- Pressure shell of a DN80 water butterfly valve; it also carries the air actuator. 3,000 a year.
- Datum: pipe axis y crosses stem axis z; mm.
- Pipes bolt on separately, EN 1092-2 PN16: 200 rim, eight M16 on 160.
- Bonded rubber lining: 92 outside, with end rings 126 across and 3.5 thick, faces at y = ±57.
- Press-fit stem bushes: 20 outside, z 47 to 67; 24 outside, z 117 to 135; 16 outside, z −62 to −47.
- Two 3 mm O-rings on the 18 stem, below the 24 bush; circlip for a 26 bore at z 139.
- Screw plug M18 × 1.5, 12 long, at z −78.
- Actuator face z 145: 35 register, M6 on 50; alternatively M8 on 70.
- Water 16 bar, test 24 bar; disc thrust 7.6 kN; torque up to 139 Nm, with air at 8 bar.

Flanges, barrel, neck and actuator pad make one branching shape, so I sand cast it in ductile iron round a single core for the 92 mm bore. At 24 bar the 9 mm barrel wall sees only 12 MPa.

The mould parts along the pipe. Each flange is 17 mm thick at the sides and grows to 19 mm at the parting, which gives draft. The iron's raised face stops at y = 56, leaving the rubber 1 mm proud to seal first.

The neck is cast solid, 32 mm across, and its stepped bore is machined: 20 mm for the lower bush, 23 mm for the seals, 24 mm for the upper bush. The 23 mm pocket squeezes the O-rings by about a sixth.

Under the pad, the neck is machined to a 36 mm collar, so M6 bolt heads on the 50 mm circle clear it by about 1 mm. ISO 5211 allows only 125 Nm on that circle, and a jammed disc can put 139 Nm on it at 8 bar, 11% too much. So I hold this actuator with four M8 × 25 bolts on the 70 mm circle, which is good for 250 Nm. Through the 14 mm pad and a 2 mm spring washer, they reach 9 mm into the actuator's threads. The M6 holes serve actuators that can't exceed 125 Nm. The flange holes are chamfered at both ends.

The part in build123d (millimetres):

```python
"""Body."""

from collections import namedtuple
from math import cos, radians, sin
from build123d import *

UP = (0, 0, 1)
DOWN = (0, 0, -1)
SIDES = (1, -1)
STANDING = (Align.CENTER, Align.CENTER, Align.MIN)
COARSE = {2.5: 0.45, 3: 0.5, 4: 0.7, 5: 0.8, 6: 1, 8: 1.25}
FLANGE_D, FLANGE_BACK, FLANGE_FACE, BOLT_CIRCLE = 200, 36, 53, 160  # EN 1092-2 PN16 DN80
RAISED_D, RAISED_H, FACE_TO_FACE = 138, 3, 114  # EN 558 series 13
BARREL_D, LINING_D, NECK_D, FOOT_Z = 110, 92, 32, -78
PAD_D, PAD_Z, PAD_T, COLLAR_D = 86, 145, 14, 36
F05, F07, F05_RECESS = 50, 70, (35, 3)  # ISO 5211
SEAT_D = 126
SEAT_T = 3.5
STEM_D = 18
TAIL_D = 14
PLAY = 0.05
SEALS_Z, GLAND_Z, GLAND_D, GLAND_L = 110, 117, 24, 18
GLAND_TOP = GLAND_Z + GLAND_L
RETAINER_GROOVE = (27.2, 139, 1.3)
SAND_STOCK = 2
LEAD_IN = 0.7
EDGE_BREAK = 0.5
SAND_DRAFT = 1 / 45
Holes = namedtuple("Holes", "name places way d depth kind thread", defaults=("drill", None))


def tapped(name, places, way, d, length, pitch=None):
    pitch = pitch or COARSE[d]
    return Holes(name, places, way, round(d - pitch + 0.01, 1), round(length + 1.6 * pitch + 0.05, 1), "tap", (d, pitch, length))


def polar(r, angle):
    return r * cos(radians(angle)), r * sin(radians(angle))


def on_circle(d, n):
    return [polar(d / 2, (k + 0.5) * 360 / n) for k in range(n)]


def on_level(places, z):
    return [(x, y, z) for x, y in places]


FLANGE_HOLES = [Holes("flange bolts", [(x, s * FLANGE_FACE, z) for x, z in on_circle(BOLT_CIRCLE, 8)], (0, -s, 0), 18, 20) for s in SIDES]
BODY_HOLES = [
    Holes("F05 recess", [(0, 0, PAD_Z)], DOWN, *F05_RECESS, "flat"),
    Holes("F05 bolts", on_level(on_circle(F05, 4), PAD_Z), DOWN, 6.6, PAD_T + 1),
    Holes("F07 bolts", on_level(on_circle(F07, 4), PAD_Z), DOWN, 9, PAD_T + 1),  # hold the actuator at 8 bar: 139 Nm is too much for F05
    Holes("neck bush seat", [(0, 0, PAD_Z)], DOWN, STEM_D + 2, PAD_Z - 42, "ream"),
    Holes("seal pocket", [(0, 0, PAD_Z)], DOWN, GLAND_D - 1, PAD_Z - SEALS_Z, "bore"),
    Holes("gland bush seat", [(0, 0, PAD_Z)], DOWN, GLAND_D, PAD_Z - GLAND_Z, "bore"),
    Holes("retainer", [(0, 0, PAD_Z)], DOWN, GLAND_D + 2, PAD_Z - GLAND_TOP, "flat"),
    Holes("foot bush seat", [(0, 0, -44)], DOWN, TAIL_D + 2, 19, "ream"),
    Holes("foot plug face", [(0, 0, FOOT_Z - 4)], UP, 25, 4, "flat"),
    tapped("foot plug", [(0, 0, FOOT_Z)], UP, 18, 12.8, 1.5),
]
FAR_EDGES = [
    *[Holes("flange backs", [(x, s * (FLANGE_BACK - (FLANGE_D / 2 - abs(x)) * SAND_DRAFT), z) for x, z in on_circle(BOLT_CIRCLE, 8)], (0, s, 0), FLANGE_HOLES[0].d, 1) for s in SIDES],
    Holes("pad's underside", on_level(on_circle(F07, 4), PAD_Z - PAD_T), UP, BODY_HOLES[2].d, 1),
]
RECESS_Y, RAISED_Y = FACE_TO_FACE / 2 - SEAT_T, FLANGE_FACE + RAISED_H
FLANGE_PROFILE = [
    (40, RECESS_Y), (SEAT_D / 2, RECESS_Y), (SEAT_D / 2, RAISED_Y), (RAISED_D / 2 - RAISED_H, RAISED_Y), (RAISED_D / 2, FLANGE_FACE),
    (FLANGE_D / 2 - 1, FLANGE_FACE), (FLANGE_D / 2 + 1, FLANGE_FACE - 2), (FLANGE_D / 2 + 1, 62), (40, 62),
]
FLANGE_CUTS = [[(r, s * y) for r, y in FLANGE_PROFILE] for s in SIDES]


def at(point, way=UP):
    return Plane(point, z_dir=way).location


def outline(*corners):
    """A face through the corners (u, v) or (u, v, radius)."""
    with BuildSketch() as face:
        Polygon(*[c[:2] for c in corners], align=None)
        for u, v, r in (c for c in corners if len(c) == 3):
            fillet(face.vertices().sort_by_distance((u, v, 0))[0], r)
    return face.sketch


def revolved(axis, *corners, arc=360):
    """The outline (radius, place along the axis) turned about "X", "Y" or "Z"."""
    with BuildPart() as solid:
        with BuildSketch({"X": Plane.YX, "Y": Plane.XY, "Z": Plane.XZ}[axis]):
            add(outline(*corners))
        revolve(axis=getattr(Axis, axis), revolution_arc=arc)
    return solid.part


def turned(axis, profile):
    return revolved(axis, (0, profile[0][1]), *profile, (0, profile[-1][1]))


def drill(table):
    for holes in table:
        with Locations(*[at(place, holes.way) for place in holes.places]):
            Cylinder(holes.d / 2, holes.depth, align=STANDING, mode=Mode.SUBTRACT)
            if holes.thread:
                Cylinder(holes.thread[0] / 2, holes.thread[2], align=STANDING, mode=Mode.SUBTRACT)


def lead_in(d, *mouths):
    with Locations(*mouths):
        Cone(d / 2 + LEAD_IN, d / 2 - LEAD_IN, 2 * LEAD_IN, align=STANDING, mode=Mode.SUBTRACT)


def cast_plate(d, low, high):
    """A round plate that thickens toward the parting at x = 0."""
    r, rise = d / 2 + 1, d / 2 * SAND_DRAFT
    with BuildPart() as plate:
        with BuildSketch(Plane.XZ):
            Polygon((-r, low), (0, low - rise), (r, low), (r, high), (0, high + rise), (-r, high), align=None)
        extrude(amount=d, both=True)
        add(turned("Z", [(d / 2 - 4, low - 3), (d / 2, low + 1), (d / 2, high + 3)]), mode=Mode.INTERSECT)
    return plate.part


def body_casting():
    """The body without its cored bore, with stock on flanges and pad."""
    under = PAD_Z - PAD_T
    with BuildPart() as casting:
        for s in SIDES:
            add(cast_plate(FLANGE_D, FLANGE_BACK, RAISED_Y + SAND_STOCK), rotation=(90 * s, 0, 0))
        Cylinder(BARREL_D / 2, 2 * FLANGE_FACE, rotation=(90, 0, 0))
        fillet(casting.edges(Select.NEW), 5)
        add(revolved("Z", (0, FOOT_Z - SAND_STOCK - 1), (NECK_D / 2, FOOT_Z - SAND_STOCK, 3), (NECK_D / 2, under - 5, 5), (COLLAR_D / 2 + 2, under), (0, under)))
        fillet(casting.edges().filter_by(GeomType.BSPLINE).filter_by_position(Axis.Y, -NECK_D / 2, NECK_D / 2), 3)
        add(cast_plate(PAD_D, under - SAND_STOCK, PAD_Z + SAND_STOCK))
    return casting.part


with BuildPart() as body:
    add(body_casting())
    Cylinder(LINING_D / 2, 2 * FACE_TO_FACE, rotation=(90, 0, 0), mode=Mode.SUBTRACT)
    for cut in FLANGE_CUTS:
        add(revolved("Y", *cut), mode=Mode.SUBTRACT)
    split(bisect_by=Plane.XY.offset(PAD_Z), keep=Keep.BOTTOM)
    with BuildSketch(Plane.XY.offset(PAD_Z - PAD_T)):  # seat of the bolt heads
        Circle(PAD_D)
        Circle(COLLAR_D / 2, mode=Mode.SUBTRACT)
    extrude(amount=-6, mode=Mode.SUBTRACT)
    chamfer(body.edges().filter_by(GeomType.CIRCLE).filter_by(lambda edge: abs(edge.radius - PAD_D / 2) < PLAY), EDGE_BREAK)
    drill(FLANGE_HOLES + BODY_HOLES)
    for holes in FLANGE_HOLES + FAR_EDGES:
        with Locations(*[at(place, holes.way) for place in holes.places]):
            Cone(holes.d / 2 + 3 * LEAD_IN, holes.d / 2 - LEAD_IN, 4 * LEAD_IN, mode=Mode.SUBTRACT)
    lead_in(GLAND_D, at((0, 0, GLAND_TOP), DOWN))
    lead_in(STEM_D + 2, at((0, 0, SEALS_Z), DOWN))
    d, middle, w = RETAINER_GROOVE
    with Locations((0, 0, middle)):
        Cylinder(d / 2, w, mode=Mode.SUBTRACT)

result = body.part
```
